Four of these hold a drone's removable canopy to the upper plate of its hub. Please design one.

Datum: on the plate's top face, midway between two M3 screws that go down into posts. x points outward, z up.
- The screws stand at y = ±10 mm.
- The plate is 2.5 mm thick and ends at x = 9.
- The canopy's inner wall flares outward by 3 degrees toward the bottom. It passes x = 15.4 at z = -29.6.
- An M3 canopy screw enters there, at y = 0, square to the wall and from outside. Nobody can hold anything behind it.

Allow 20 N in any direction at the canopy screw, from downwash and handling. The canopy comes off often, outdoors and in dew. We need 80 a year.

The bracket has to step over the plate's edge and offer a thread on a wall that leans by 3 degrees. One bend in a strip does both, so I laser-cut it from 1.52 mm 5052, which bends well and stands dew.

The foot is 20 mm long and 30 wide, with two 3.4 mm holes at y = ±10. The leg drops to z = -37 and leans 3 degrees, so it lies flat against the canopy. The inside bend radius is 2 mm, and the bend begins about 1.4 mm beyond the plate's edge.

A tapped hole in 1.5 mm sheet would hold only three turns and wear out. The leg therefore gets a 4.2 mm hole for a self-clinching M3 nut, which needs no spanner behind it.

In the worst direction 20 N acts 34 mm from the foot's screws. That gives 0.68 N·m on 8.9 mm³ through the two holes, about 76 MPa, well under the sheet's yield.

CAD program (CadQuery, mm):

```python
"""Canopy bracket."""

import math
import cadquery as cq

ARM_Z = 476
M3_CLEAR = 3.4
PLATE_T = 2.5
HUB_GAP = 50
UPPER_Z = ARM_Z + HUB_GAP / 2
UPPER_TOP = UPPER_Z + PLATE_T
CANOPY_Z = 453
CANOPY_WALL = 1.5
CANOPY_DRAFT = 3
CANOPY_SCREW_Z = 21
SHEET_T = 1.52
BRACKET_W, BRACKET_FOOT, BRACKET_DROP, BRACKET_BEND = 30, 20, 37, 2
STANDOFF_IN, STANDOFF_PITCH = 18, 20  # in from the canopy's rim, and apart
CLINCH_HOLE = 4.2  # for an M3 self-clinching nut


def sin(degrees):
    return math.sin(math.radians(degrees))


def cos(degrees):
    return math.cos(math.radians(degrees))


def tan(degrees):
    return math.tan(math.radians(degrees))


BRACKET_NUT = cq.Workplane(
    cq.Plane(
        origin=(STANDOFF_IN - CANOPY_SCREW_Z * tan(CANOPY_DRAFT), 0, CANOPY_Z + CANOPY_SCREW_Z - UPPER_TOP),
        xDir=(0, 1, 0),
        normal=(cos(CANOPY_DRAFT), 0, sin(CANOPY_DRAFT)),
    )
).workplane(offset=-CANOPY_WALL).plane


def bracket_face(z):
    """How far out the bracket's leg lies at that height above its foot."""
    return BRACKET_NUT.origin.x - (z - BRACKET_NUT.origin.z) * tan(CANOPY_DRAFT)


heel, inner = bracket_face(SHEET_T) - BRACKET_FOOT, SHEET_T / cos(CANOPY_DRAFT)
outside, inside = (bracket_face(SHEET_T), SHEET_T), (bracket_face(0) - inner, 0)
toe = (bracket_face(-BRACKET_DROP), -BRACKET_DROP)

bracket = (
    cq.Workplane("XZ")  # x and z, seen from -y
    .polyline([
        (heel, SHEET_T),
        (heel, 0),
        inside,
        (toe[0] - SHEET_T * cos(CANOPY_DRAFT), toe[1] - SHEET_T * sin(CANOPY_DRAFT)),
        toe,
        outside,
    ])
    .close()
    .extrude(BRACKET_W / 2, both=True)
    .edges(cq.selectors.NearestToPointSelector((inside[0], 0, inside[1])))
    .fillet(BRACKET_BEND)
    .edges(cq.selectors.NearestToPointSelector((outside[0], 0, outside[1])))
    .fillet(BRACKET_BEND + SHEET_T)
)
bracket = (
    bracket.copyWorkplane(cq.Workplane("XY", origin=(0, 0, SHEET_T)))
    .pushPoints([(0, -STANDOFF_PITCH / 2), (0, STANDOFF_PITCH / 2)])
    .hole(M3_CLEAR)
)
bracket = (
    bracket.copyWorkplane(cq.Workplane(BRACKET_NUT))
    .pushPoints([(0, 0)])
    .hole(CLINCH_HOLE, 2 * SHEET_T)
)

result = bracket
```
